Dust and fingers must stay out of a small electronics housing on a moving camera carriage, and this part closes its open top. The housing's rim is 48 × 82 mm with 2 mm outer corners. From the rim's middle, four M2.5 threads stand at ±20.6 mm across and ±37.6 mm along, each usable to 6 mm deep. Leads inside come within 2 mm of the rim's level, so nothing may reach down into the housing. There is free space above. It carries no load but handling, comes off for service, and is needed 60 times a year.

With leads close under the rim, a plain flat plate is the safe shape: no lip, no fold. It is laser-cut from 5052 sheet to the rim's own 48 × 82 mm outline with 2 mm corners, so no edge stands out to catch a lead or a sleeve.

The sheet is 2 mm thick. A stock M2.5×8 screw then uses the full 6 mm of thread. Four 2.9 mm holes give 0.4 mm of play, which takes up the placing of the threads. The screws' heads lie on top, where there is room, so the thin sheet needs no countersinks. Tumbling takes off the laser's burr before the plate is anodised.

The model, in OpenSCAD:

```openscad
// Driver lid.

$fn = 96;

SIDES = [-1, 1];
CLEAR = 2.9; // M2.5
SHEET = 2;
BOX_W = 48;
BOX_L = 82;
LID_INSET = 3.4;
CORNER_R = 2;

function corners(length, width, inset = 0) =
    [for (a = SIDES, b = SIDES) [a * (length / 2 - inset), b * (width / 2 - inset)]];

module discs(points, d) {
    for (p = points)
        translate(p)
            circle(d = d);
}

module lid() {
    linear_extrude(SHEET)
        difference() {
            offset(r = CORNER_R)
                square([BOX_W - 2 * CORNER_R, BOX_L - 2 * CORNER_R], center = true);
            discs(corners(BOX_W, BOX_L, LID_INSET), CLEAR);
        }
}

lid();
```
